Design the link between a gimbal's last motor and the plate that holds the phone; 60,000 a year. Datum: motor axis, z = 0 at the fixed housing's rim, z toward the phone; bearings anticlockwise from the right, seen from the phone as it stands upright; mm.

- Fixed housing: 37 across; the ring must not touch it.
- Rotor: 33.2 across, end face at z = 5.8, three screws of 1.7 on a 13.4 circle with tips at z = 9.5. Shaft end 8 across, up to z = 7.
- Phone plate: back at z = 7.3, bore 33.6. Three screws of 1.7 on a 24 circle, at 90, 210 and 330 degrees, hold it and a sensor board whose underside is at z = 9.7.
- Stop lug on the housing: bearing 52 degrees, radius up to 20.6, 3 wide, z = -0.3 to -3.3.
- Turning range from upright: at least 140 degrees one way and 160 the other.
- Loads: 16 N straight pull; 0.06 N m into the stop.

Everything the camera sees hangs on this ring, so it has to be stiff and true: PA6-GF30, moulded, parted at the face against the plate.

It is a cup 37 mm across that starts at z = 0.8, which leaves a 0.8 mm running gap. The rotor sits in a 33.5 mm pocket against a 1.5 mm floor. Three bosses rise to z = 9.6 and just cover the rotor screws' tips, so each has 3.7 mm of plastic to bite. Three more end at 9.7 and carry the sensor board and the plate. A low rim 33.4 mm across centres the plate, so its screws needn't.

For the stop, a tab outside the cup reaches back to z = -1.9 and overlaps the lug by 1.6 mm. It stands at 220 degrees, nearly opposite the lug, which gives 154 degrees one way and 179 the other. At about 20 mm radius the motor pushes it with only 3 N.

The part in CadQuery (millimetres):

```python
"""Output ring."""

import math
import cadquery as cq

DRAFT = 0.75
WALL = 1.5
RIB = 1.2
EDGE = 0.5
SEAM, RUN = 0.1, 0.3  # play at the rim and the shaft's end, and between the tab and the housing
SMALL_PILOT = 1.35
SMALL_BOSS = 3.8
HOUSING_D = 37
GAP = 0.8
BELL_SHEET = 0.8
BELL_FLOOR = 5
BEARING_BORE = 8
HUB_PCD = 13.4
ROTOR_ROOM_D = 33.5
ROTOR_BOSS_TOP = 9.6
BELL_TOP = BELL_FLOOR + BELL_SHEET
FLOOR_TOP = BELL_TOP + WALL
HOUSING_R = HOUSING_D / 2
RING_TAB_ANGLE, RING_TAB_R, RING_TAB_W, RING_TAB_Z, RING_TAB_TAPER = 220, 20.7, 6.2, -1.9, 2.8
TURRET_R = 16.8
PLATE_PCD = 24
IMU_Z = 9.7


def tan(degrees):
    return math.tan(math.radians(degrees))


BELL_IN_RING = 30


def turned(points):
    """A solid of revolution about Z from a closed profile of points (r, z)."""
    return cq.Workplane("XZ").polyline(points).close().revolve(360, (0, 0, 0), (0, 1, 0))


def thirds(diameter, start, z):
    """Three places on a pitch circle at height z."""
    return cq.Workplane("XY", origin=(0, 0, z)).polarArray(diameter / 2, start, 360, 3)


def rotor_room():
    """The pocket of a turning link that takes the bell, with its lead-in."""
    room_r = ROTOR_ROOM_D / 2
    mouth_r = (ROTOR_ROOM_D + SEAM) / 2 + 0.3
    room = turned([(0, 0), (room_r + BELL_TOP * tan(DRAFT), 0), (room_r, BELL_TOP), (0, BELL_TOP)])
    mouth = turned([(0, GAP), (mouth_r, GAP), (mouth_r - 0.45, GAP + 0.45), (0, GAP + 0.45)])
    return room.union(mouth)


half = RING_TAB_W / 2
narrow = half - (FLOOR_TOP - RING_TAB_Z) * tan(RING_TAB_TAPER)

output = (
    turned([(0, GAP), (HOUSING_R - 0.2, GAP), (HOUSING_R, FLOOR_TOP), (0, FLOOR_TOP)])
    .edges("<Z")
    .fillet(RUN)
)

# tab that meets the lug on the roll housing
tab = (
    cq.Workplane("YZ", origin=(HOUSING_R - 1, 0, 0))
    .polyline([(-half, FLOOR_TOP), (-narrow, RING_TAB_Z), (narrow, RING_TAB_Z), (half, FLOOR_TOP)])
    .close()
    .extrude(4)
    .rotate((0, 0, 0), (0, 0, 1), RING_TAB_ANGLE)
    .intersect(
        turned([
            (HOUSING_R - 1, FLOOR_TOP),
            (HOUSING_R - 1, GAP + RUN),
            (HOUSING_R + RUN, GAP + RUN),
            (HOUSING_R + EDGE, RING_TAB_Z),
            (RING_TAB_R - 0.2, RING_TAB_Z),
            (RING_TAB_R, FLOOR_TOP),
        ])
    )
)
output = output.union(tab).cut(rotor_room())

pilot = TURRET_R - SEAM
output = output.union(
    turned([
        (pilot - 1, FLOOR_TOP),
        (pilot, FLOOR_TOP),
        (pilot, FLOOR_TOP + 0.9),
        (pilot - RUN, FLOOR_TOP + RIB),
        (pilot - 1, FLOOR_TOP + RIB),
    ])
)

plate_bosses = (
    thirds(PLATE_PCD, 90, FLOOR_TOP)
    .circle((SMALL_BOSS + RUN) / 2)
    .extrude(IMU_Z - FLOOR_TOP, taper=DRAFT)
)
rotor_bosses = (
    thirds(HUB_PCD, 60 + BELL_IN_RING, FLOOR_TOP - RUN)
    .circle(SMALL_BOSS / 2)
    .extrude(ROTOR_BOSS_TOP - FLOOR_TOP + RUN, taper=DRAFT)
)
output = output.union(plate_bosses).union(rotor_bosses)

bearing_hole = (
    cq.Workplane("XY", origin=(0, 0, BELL_TOP))
    .circle((BEARING_BORE + SEAM) / 2)
    .extrude(WALL + 1)
)
rotor_holes = (
    thirds(HUB_PCD, 60 + BELL_IN_RING, BELL_TOP)
    .circle(SMALL_PILOT / 2)
    .extrude(ROTOR_BOSS_TOP + 1 - BELL_TOP)
)
plate_holes = (
    thirds(PLATE_PCD, 90, BELL_TOP)
    .circle(SMALL_PILOT / 2)
    .extrude(IMU_Z + 1 - BELL_TOP)
)
output = output.cut(bearing_hole).cut(rotor_holes).cut(plate_holes)

result = output
```
